One arm of a reception robot has no hand. It points, waves, pushes doors and may touch people, so it needs a blunt, light end piece. 100 a year.

- The wrist offers a socket with a 26 mm bore, deeper than 20 mm. Its rim is 34 mm across.
- Two 3.4 mm holes cross the socket's wall on opposite sides, 8 mm from the mouth. Screw heads bear there on flats 16 mm from the axis.
- The forearm's cover ends level with the mouth and is 52 mm across. It stands still while the wrist turns ±150°, so nothing may rub on it, yet the line of the arm should carry on.
- The piece may reach 100 mm beyond the mouth.
- A push or a hung load of 20 N acts at its tip, from any side.
- No edge or gap may pinch or scratch a finger.

A ball is blunt from every side, so I use one of 68 mm, its centre 52 mm beyond the mouth and its tip at 86 mm. A sleeve carries on the forearm's 52 mm line and runs into the ball. It starts 0.9 mm off the still cover, while a 34 mm step seats on the wrist's rim.

Sintered PA12 lets me make it hollow in one piece, which keeps the arm's tip light. The ball's wall is 4 mm and the sleeve's about 5. A 10 mm bore through the spigot lets the loose powder out.

The spigot is 25.6 mm across and 16 mm long. A push of 20 N at the tip bends its root with 20 × 0.086 = 1.7 N m, about 1 MPa. A 2.3 mm pilot hole crosses it 8 mm from the seat. Tapping screws of 2.9 × 9.5 mm bite about 6 mm into each side, so it needs no inserts. Paint closes the grainy surface.

CAD program (OpenSCAD, mm):

```openscad
// Ball end. A hollow ball on a sleeve, with a spigot for the wrist; its origin is the wrist seam.

$fn = 96;
eps = 0.01;

PILOT_HOLE = 2.3;
BALL_D = 68;
BALL_DROP = 52;
WRIST_D = 34;
WRIST_BORE = 26;

sleeve = 52;
spigot = WRIST_BORE - 0.4;

module ball(d) {
    translate([0, 0, -BALL_DROP]) sphere(d = d);
}

// Revolves a profile of (radius, z) about z.
module turn(corners) {
    rotate_extrude() polygon(corners);
}

difference() {
    union() {
        ball(BALL_D);
        turn([
            [0, -0.9], [sleeve / 2 - 0.6, -0.9], [sleeve / 2 - 0.006, -1.5],
            [sleeve / 2 - 0.5, -BALL_DROP], [0, -BALL_DROP]
        ]);
        turn([
            [0, -1], [WRIST_D / 2, -1], [WRIST_D / 2, 0], [spigot / 2, 0],
            [spigot / 2, 16 - 0.8], [spigot / 2 - 0.8, 16], [0, 16]
        ]);
    }
    ball(BALL_D - 8);
    turn([
        [0, 16 + eps], [5, 16 + eps], [5, -5], [sleeve / 2 - 5, -5],
        [sleeve / 2 - 5, -BALL_DROP], [0, -BALL_DROP]
    ]);
    translate([0, -20, 8]) rotate([-90, 0, 0]) cylinder(d = PILOT_HOLE, h = 40);
}
```
